This is the left side wall of a warehouse vehicle's hood. It hides a drive wheel, keeps hands out, carries the display and comes off often for service. Coordinates: x from mid-length, aft positive; z from the floor; y outward from the centre line.

Its outer face is at y = 410, and the neighbouring slanted walls meet it at x = ±445. A deck lies on top, its underside at z = 272, with M4 screws down at x = ±428, y = 397. An arm of the frame, 16 long and 8 thick, holds the deck at x = 0, y = 397. Below, M5 threads wait in the frame's skirt at x = -290 and 290, z = 49, with their seat at y = 408.5. A third, at x = 0 with the same height and seat, is in a wheel guard that this wall carries and that comes off with it. The tyre's face is at y = 395.

The display shows an 88 x 84 face at x = -325, z = 122, on four M4 screws spaced 132 x 66. A 22 mm push button sits above it at z = 218. Expect knocks from trolleys. 200 a year.

A large, flat, often-handled panel at this volume is folded sheet: 1.5 mm DC01, laser-cut and powder coated. That thickness just fills the space between the seat at 408.5 and the outer face at 410.

The wall is 890 long and starts 40 above the floor. Its top edge is folded inward as a 22 mm flange, which stiffens the long edge and lies under the deck. The flange's ends are mitred to clear the neighbours. Near them are 5.4 mm holes for pressed-in M4 nuts, since the sheet is too thin to tap. A notch 22 long and 14 deep lets the flange pass the frame's arm, so the deck stays supported while the cover is off.

Three holes of 6.6 at the bottom give the M5 screws play to line up. The display's window is 90 x 86, one millimetre free all round, with four 4.5 mm holes beside it. The button has its standard 22.3 mm hole.

The model, in FreeCAD:

```python
"""Left cover. Outward is -y here: the outer face is at y = -410."""

from math import sqrt

import FreeCAD as App
import Part
from FreeCAD import Vector

HALF_W = 410
SIDE_X = 445
COVER_T, COVER_R, COVER_Z, HOOD_Z = 1.5, 1.5, 40, 272
FLANGE_W, FLANGE_ROOT, FLANGE_HOLE = 22, 5, 13
SIDE_SCREW_X = (-290, 0, 290)
SIDE_SCREW_Z = 49
CORNER_SCREW_X = 428
DISPLAY_AT, DISPLAY_W, DISPLAY_H, DISPLAY_SCREW = (-325, 122), 88, 84, (66, 33)
START_AT, BUTTON_HOLE = (-325, 218), 22.3  # IEC 60947-5-1 panel holes
DECK_ARM_W = 16
DECK_ARM_T = 8
CLEAR = {3: 3.4, 4: 4.5, 5: 5.5, 6: 6.6, 8: 9, 10: 11}
CLINCH_HOLE = {4: 5.4, 5: 6.4}
ORIGIN = [(0, 0)]


def corners(x, y):
    return [(x, y), (-x, y), (-x, -y), (x, -y)]


def holes(points, diameter, top, depth):
    return [Part.makeCylinder(diameter / 2, depth, Vector(x, y, top - depth)) for x, y in points]


def slab(length, width, bottom, height, radius, at=(0, 0)):
    box = Part.makeBox(length, width, height, Vector(at[0] - length / 2, at[1] - width / 2, bottom))
    return box.makeFillet(radius, [e for e in box.Edges if e.BoundBox.ZLength > height / 2])


def side_wall(x, z):
    """A frame on an upright face: z outward, y up."""
    return App.Placement(Vector(x, -HALF_W, z), App.Rotation(Vector(1, 0, 0), 90))


WALL_TOP = HOOD_Z - FLANGE_ROOT


def top_flange(half, mitre):
    """The rim that is folded in from a wall."""
    root = FLANGE_ROOT - 1
    outer_r = COVER_R + COVER_T
    y, z = -HALF_W + outer_r, HOOD_Z - outer_r  # centre of the bend

    def at(dy, dz):
        return Vector(-half, y + dy, z + dz)

    def bend(r):
        return Part.Arc(at(-r, 0), at(-r / sqrt(2), r / sqrt(2)), at(0, r)).toShape()

    end = -HALF_W + root - y
    foot = WALL_TOP - z
    section = Part.Wire([
        Part.makeLine(at(-outer_r, foot), at(-outer_r, 0)),
        bend(outer_r),
        Part.makeLine(at(0, outer_r), at(end, outer_r)),
        Part.makeLine(at(end, outer_r), at(end, COVER_R)),
        Part.makeLine(at(end, COVER_R), at(0, COVER_R)),
        bend(COVER_R),
        Part.makeLine(at(-COVER_R, 0), at(-COVER_R, foot)),
        Part.makeLine(at(-COVER_R, foot), at(-outer_r, foot)),
    ])
    fold = Part.Face(section).extrude(Vector(2 * half, 0, 0))

    plan = [(half, root), (half - mitre, FLANGE_W), (mitre - half, FLANGE_W), (-half, root), (half, root)]
    outline = Part.makePolygon([Vector(px, py - HALF_W, HOOD_Z - COVER_T) for px, py in plan])
    return [fold, Part.Face(outline).extrude(Vector(0, 0, COVER_T))]


def window(face, width, height, radius=1):
    return slab(width, height, -2 * COVER_T, 3 * COVER_T, radius).transformed(face.toMatrix())


def pierce(face, points, diameter):
    return [h.transformed(face.toMatrix()) for h in holes(points, diameter, COVER_T, 3 * COVER_T)]


cover = Part.makeBox(2 * SIDE_X, COVER_T, WALL_TOP - COVER_Z, Vector(-SIDE_X, -HALF_W, COVER_Z))
cover = cover.multiFuse(top_flange(SIDE_X - 3, 11)).removeSplitter()

cuts = holes([(x, FLANGE_HOLE - HALF_W) for x in (-CORNER_SCREW_X, CORNER_SCREW_X)], CLINCH_HOLE[4], HOOD_Z + 1, COVER_T + 2)
cuts.append(slab(DECK_ARM_W + 6, 2 * (FLANGE_W - FLANGE_HOLE) + DECK_ARM_T + 2, HOOD_Z - COVER_T - 1, COVER_T + 2, 1, (0, FLANGE_W - HALF_W)))  # round the deck arm
cuts += pierce(side_wall(0, 0), [(x, SIDE_SCREW_Z) for x in SIDE_SCREW_X], CLEAR[6])
cuts.append(window(side_wall(*DISPLAY_AT), DISPLAY_W + 2, DISPLAY_H + 2))
cuts += pierce(side_wall(*DISPLAY_AT), corners(*DISPLAY_SCREW), CLEAR[4])
cuts += pierce(side_wall(*START_AT), ORIGIN, BUTTON_HOLE)

result = cover.cut(cuts).removeSplitter()
Part.show(result)
```
